Wanted: a propeller for a 63 g quadcopter that turns clockwise seen from above. It must lift about 16 g at 23,000 rpm for about 0.7 mN m, and 26 g at the motor's rated 1.2 mN m. Top speed is 30,000 rpm.

Heights are from the motor's front face, in mm. The shaft is 1.0 across and stands 5 high. A bush 3 across stands 0.4 high round it. The motor's lid reaches up to 2.0 and has a hole of 4.2 round the shaft. The guard is a ring of 25 radius about the same axis.

Users will fly into things, so it must bend before it breaks, and it must come off the shaft for replacement. The press that fits it can give 40 N. Each aircraft takes two of this hand, so we need 100,000 a year.

Blades that must bend and not break, in this number, mean injection-moulded polypropylene.

Two blades reach 23.4 mm, leaving 1.6 mm to the guard. The chord is widest at 8.8 mm in mid-span. The blade angle falls from 32° at the root to 14° at the tip, because the tip moves faster through the same downwash. Thickness goes from 1.2 to 0.5 mm, with a trailing edge of 0.2.

At 30,000 rpm the tip runs at 3142 x 0.0234 = 73.5 m/s. A blade of constant section would see 900 x 73.5² / 2 = 2.4 MPa, and this one sees little more at the hub, which polypropylene bears easily. The sections' centres lie on one level line, so this pull doesn't bend the blade.

The bore is 0.96 mm, a press fit on the shaft with a lead-in. Its stem, 2.8 mm across under the dome and 2.5 mm at the foot, dips into the lid's hole, which gains grip length while the 7.6 mm hub stays above the lid. The hub is a hollow dome with 0.7 mm walls, and a rib inside ties the blade roots to the stem.

CAD program (build123d, mm):

```python
"""Propeller CW. Its origin is the foot of the stem, on the shaft's axis, 1.1 above the motor's front face."""

from math import cos, radians, sin, tan
from build123d import *

WALL = 0.7
DRAFT = 1
FINE_DRAFT = 0.5
FAR = 90  # reach of trimming bodies
HUB_R, HUB_Z, HUB_BAND, STEM_R, HUB_BORE, HUB_BORE_L = 3.8, 2.6, 3.3, 1.4, 0.96, 4.4
BLADE = [(2.6, 4.6, 32, 1.2), (6, 7, 32, 1.05), (10, 8.8, 26, 0.95), (15, 8.8, 20, 0.9), (20, 7.2, 16, 0.8),
         (22.5, 5, 14.5, 0.65), (23.4, 2.6, 14, 0.5)]
FOIL = [(0.02, 0.5), (0.1, 0.9), (0.33, 1), (0.6, 1), (0.75, 0.92), (0.88, 0.6), (1, 0)]  # shares of the chord and of the thickness
CAMBER, TRAILING_EDGE = 0.05, 0.2
BLADE_Z, BLADE_AXIS = 5.2, 0.45  # the sections' centres lie on one level line, so that the spin pulls a blade without bending it


def slope(angle):
    return tan(radians(angle))


def outline(corners, grow=0):
    """A polygon of (u, v) or (u, v, radius) corners, grown all round."""
    with BuildSketch() as sketch:
        with BuildLine():
            Polyline([c[:2] for c in corners], close=True)
        make_face()
        for u, v, radius in (c for c in corners if len(c) > 2 and c[2]):
            fillet(sketch.vertices().sort_by_distance((u, v, 0))[0], radius)
        if grow:
            offset(amount=grow, kind=Kind.INTERSECTION)
    face = sketch.face()
    return face if face.normal_at().Z > 0 else -face


def rectangle(x0, x1, y0, y1, radius=0):
    return [(x0, y0, radius), (x1, y0, radius), (x1, y1, radius), (x0, y1, radius)]


def drafted(face, z0, z1, angle=0):
    """The face at z0, closing in by the angle on its way up or down to z1."""
    way = (0, 0, 1 if z1 > z0 else -1)
    with BuildPart() as body:
        extrude(Pos(0, 0, z0) * face, amount=abs(z1 - z0), dir=way)
        if angle:
            draft(body.faces().sort_by(Axis.Z)[1:-1], Plane((0, 0, z0), z_dir=way), angle)
    return body.part


def brick(x0, x1, y0, y1, z0, z1, angle=0, radius=0):
    return drafted(outline(rectangle(x0, x1, y0, y1, radius)), z0, z1, angle)


def turned(corners):
    """A half section (r, z) revolved about z."""
    half = Plane.XZ * outline(corners)
    with BuildPart() as body:
        revolve(half, Axis.Z)
    return body.part


def post(x, y, d, z0, z1, angle=0):
    """A round boss or hole, d across at z0 and closing in by the angle toward z1."""
    end = d / 2 - abs(z1 - z0) * slope(angle)
    return Pos(x, y, 0) * turned([(0, z0), (d / 2, z0), (end, z1), (0, z1)])


def camber_point(row, hand, share):
    """The point of a blade's camber line at that share of the chord from the leading edge; hand is 1 for clockwise from above."""
    r, chord, angle, _ = row
    aft, arch = (share - BLADE_AXIS) * chord, CAMBER * chord * (4 * share * (1 - share) - 0.8)
    return Vector(r, hand * aft * cos(radians(angle)), BLADE_Z - aft * sin(radians(angle)) + arch)


def blade_section(row, hand):
    """An aerofoil with a round nose and a thin trailing edge."""
    _, _, angle, thickness = row
    skins = [[camber_point(row, hand, share) + Vector(0, 0, side * (full * thickness + (1 - full) * share * TRAILING_EDGE) / 2 / cos(radians(angle)))
              for share, full in FOIL] for side in (1, -1)]
    points = [*reversed(skins[0]), camber_point(row, hand, 0), *skins[1]]
    with BuildLine() as rim:
        add(Edge.make_spline(points, parameters=list(range(len(points)))))
        Line(points[-1], points[0])
    return Face(Wire(rim.edges()))


def hub_body(inset=0):
    r, top = HUB_R - inset, HUB_Z + HUB_BAND
    with BuildPart() as hub:
        with BuildSketch(Plane.XZ):
            with BuildLine():
                RadiusArc((0, top + r), (r, top), r)
                Polyline((r, top), (r + 0.05 * bool(inset), HUB_Z), (0, HUB_Z), (0, top + r))
            make_face()
        revolve(axis=Axis.Z)
    return hub.part


hand = 1

sections = [blade_section(row, hand) for row in BLADE]
with BuildPart() as blade:
    loft(sections)
with BuildPart() as prop:
    add(hub_body())
    with PolarLocations(0, 2):
        add(blade.part)
    add(hub_body(WALL), mode=Mode.SUBTRACT)
    add(brick(-HUB_R, HUB_R, -WALL / 2, WALL / 2, HUB_Z + 0.4, FAR, -FINE_DRAFT) & hub_body(WALL / 2))  # ties the blades' roots to the stem
    add(post(0, 0, 2 * STEM_R, HUB_Z + HUB_BAND + HUB_R - 0.6, 0, DRAFT))
    add(turned([(0, 0), (HUB_BORE / 2 + 0.25, 0), (HUB_BORE / 2, 0.3), (HUB_BORE / 2, HUB_BORE_L), (0, HUB_BORE_L)]), mode=Mode.SUBTRACT)

result = prop.part
```
